Heights are above the feed table.

- Pushes the lowest card out of a stack and into a slitter. Cards are 450 mm wide and 1 mm thick; the next card rests on the moving one.
- Mounts on the front face of a sliding bar that spans heights 23 to 35 mm. The face has M4 threads at height 29 mm, at the middle and 180 mm to each side.
- Enters the magazine through a gap 1.5 mm high, between end plates 451 mm apart.
- At full stroke the bar's face stops 22 mm behind the magazine. The pushing edge must then be 56 mm inside it.
- Stroke 60 mm. Pushing takes about 12 N; a jam brings 180 N, where the drive is limited.
- 12 a year.

The pushing edge must be thinner than a card, or it would lift the next one. I use 0.8 mm stainless 304 with its foot 0.1 mm above the table. Its top is then at 0.9 mm, just under the second card, and it meets most of the first card's edge.

One bend makes the piece: an upright flange against the bar and a foot reaching forward. The foot is 22 + 56 = 78 mm long. A width of 440 mm spreads the push and leaves 5.5 mm to each end plate.

In a jam, 180 N bends the flange below the bar over 22.5 mm: 6 x 180 x 22.5 / (440 x 0.8²) = 86 MPa, well below yield.

A folded sheet will not hold 0.1 mm by itself. The three screw holes are therefore upright slots with 1 mm of travel either way, and the foot is set over a feeler gauge. The slots set its height but not its angle: half a degree at the bend moves the pushing edge by 78 x tan 0.5° = 0.7 mm, and upward that is into the second card. So the bend is first dressed by hand, until the 0.1 mm gauge fits alike under the pushing edge and close to the bend.

CAD program (build123d, mm):

```python
"""Card ram. Thinner than a card, it pushes the lowest one out of the magazine and into the knives.

Its origin lies on the bar's front face, at the bar's lower edge, 23 mm above the feed table. It pushes toward -x.
"""

from build123d import *

CUT = Mode.SUBTRACT
CLEARANCE = {3: 3.4, 4: 4.5, 5: 5.5, 6: 6.6, 8: 9}
SHEET = 1.5
CLEAT_PITCH = 45
WORK_Z = 1045
KNIVES = 10
STRIP = CLEAT_PITCH / 2
CARD_HALF = KNIVES * STRIP
PUSHER_Z = 1068
PUSHER = (20, 12)
BLADE_REACH, BLADE_T, BLADE_GAP, BLADE_SCREWS = 78, 0.8, 0.1, (-180, 0, 180)


def folded(plane, line, t=SHEET):
    """The section of a sheet folded along its middle line, with an inside radius of one thickness."""
    with BuildSketch(plane) as section:
        with BuildLine():
            FilletPolyline(*line, radius=1.5 * t)
        trace(line_width=t)
    return section.sketch


foot = WORK_Z + BLADE_GAP + BLADE_T / 2 - PUSHER_Z
with BuildPart() as part:
    extrude(folded(Plane.XZ, [(-BLADE_T / 2, PUSHER[1]), (-BLADE_T / 2, foot), (-BLADE_REACH, foot)], BLADE_T), CARD_HALF - 5, both=True)
    with BuildSketch(Plane.YZ):
        with Locations(*[(y, PUSHER[1] / 2) for y in BLADE_SCREWS]):
            SlotCenterToCenter(2, CLEARANCE[4], rotation=90)  # to set its foot over the table
    extrude(amount=-BLADE_T, mode=CUT)

result = part.part
```
